Halfway along a tubular underwater gripper, one piece must join the front and rear tubes, keep out water at 1 MPa, and hold the motor and its lead screw in line. From the plane midway between the tubes, which stand 2 mm apart, each tube is 32 mm outside, threaded M29 × 1 for its first 7 mm and bored 27 mm from 11.5 mm on. The motor, behind, is 25 mm across with M3 threads, 7 mm deep, 8.5 mm either side of its shaft; ahead of its face the screw's 11 mm head, a 12 mm thrust bearing and their washers take 22.5 mm, and the 6 mm screw goes on forward, pulling forward with up to 950 N. Two 4 mm guide pins, 8.5 mm off the axis and square to the motor's screws, stand forward and stop a nut from turning with 0.45 N m. Build rate: 1,000 a year.

Everything here shares one axis, so a turned piece of 6061 suits, with both bores cut in one chucking. It is 34 mm long: a 2 mm collar between the tubes and a 16 mm spigot on each side, with thread first and O-ring behind it. The 23.5 × 1.8 mm ring sits on a 24.2 mm root and is squeezed to 1.4 mm in the tube's bore.

From the rear a 12.1 mm bore goes in 22.6 mm, which houses the screw's head and bearing with 0.1 mm of end play. The shoulder at its end takes the pull: 950 N on 86 mm² is 11 MPa. The motor's own bearings stay out of it. A 6.1 mm hole lets the screw through.

Two M3 × 40 screws from the front pass the full length and reach 6 mm into the motor. The pins are pressed 9 mm deep into 3.98 mm reamed holes; 0.45 N m puts 26 N on each. Hard anodising guards the collar and the threads, which water reaches as far as the O-rings.

The part in build123d (millimetres):

```python
"""Motor mount."""

from math import cos, radians, sin
from build123d import *

GRIP_TUBE_R = 16
GRIP_COLLAR = 2
GRIP_BORE, GRIP_THREAD, GRIP_GROOVE, GRIP_SPIGOT, GRIP_RING = 27, 29, 24.2, 16, 13.2  # size 021 O-rings
DOWEL_HOLE = 3.98
DOWEL_R = 8.5
DOWEL_SEAT = 9
MOTOR_SCREW = 8.5
THRUST_SEAT = 22.6


def polar(radius, angle):
    return radius * cos(radians(angle)), radius * sin(radians(angle))


def circle_of(radius, count, start=0):
    return [polar(radius, start + 360 * k / count) for k in range(count)]


def outline(points, plane=Plane.XY):
    """A face bounded by lines and arcs, with its corners rounded."""
    ring = [*points, points[0]]
    with BuildSketch(plane) as sketch:
        with BuildLine():
            for k, (a, b) in enumerate(zip(ring, ring[1:])):
                if len(b) == 2:
                    ThreePointArc(a[:2], b, ring[k + 2][:2])
                elif len(a) == 3:
                    Line(a[:2], b[:2])
        make_face()
        for x, y, radius in (p for p in points if len(p) == 3 and p[2]):
            fillet(sketch.vertices().sort_by_distance((x, y, 0))[0], radius)
    return sketch.sketch


def sharp(points):
    return [(x, y, 0) for x, y in points]


def half_section(profile):
    return outline(sharp(profile), Plane.XZ)


def discs(spots, d, plane=Plane.XY):
    with BuildSketch(plane) as sketch:
        with Locations(*spots):
            Circle(d / 2)
    return sketch.sketch


def at_z(z):
    return Plane.XY.offset(z)


def ring_lands(rings):
    """The profile of a plug for the gripper's bore: O-ring grooves and lead-in."""
    land, root, end = GRIP_BORE / 2 - 0.05, GRIP_GROOVE / 2, rings[-1] + GRIP_SPIGOT - GRIP_RING
    return [*(p for z in rings for p in ((land, z - 1.2), (root, z - 1.2), (root, z + 1.2), (land, z + 1.2))), (land, end - 0.8), (land - 0.4, end)]


def spigot(shoulder, way):
    """The profile of a screwed plug, from its shoulder: relief, M29 x 1 thread, seal."""
    thread = GRIP_THREAD / 2
    points = [(thread - 0.8, 0), (thread - 0.8, 2), (thread, 2), (thread, 6), (GRIP_BORE / 2 - 0.05, 7), *ring_lands([GRIP_RING])]
    return [(r, shoulder + way * z) for r, z in points]


MOUNT_HALF = GRIP_COLLAR / 2 + GRIP_SPIGOT
DOWELS = circle_of(DOWEL_R, 2, 90)

front, rear = spigot(GRIP_COLLAR / 2, 1), spigot(-GRIP_COLLAR / 2, -1)
with BuildPart() as mount:
    bore = [(6.05, -MOUNT_HALF), (6.05, THRUST_SEAT - MOUNT_HALF), (3.05, THRUST_SEAT - MOUNT_HALF), (3.05, MOUNT_HALF)]
    revolve(half_section([*reversed(front), (GRIP_TUBE_R, GRIP_COLLAR / 2), (GRIP_TUBE_R, -GRIP_COLLAR / 2), *rear, *bore]), Axis.Z)
    extrude(discs(circle_of(MOTOR_SCREW, 2), 3.2), MOUNT_HALF, both=True, mode=Mode.SUBTRACT)
    extrude(discs(DOWELS, DOWEL_HOLE, at_z(MOUNT_HALF)), -DOWEL_SEAT, mode=Mode.SUBTRACT)

result = mount.part
```
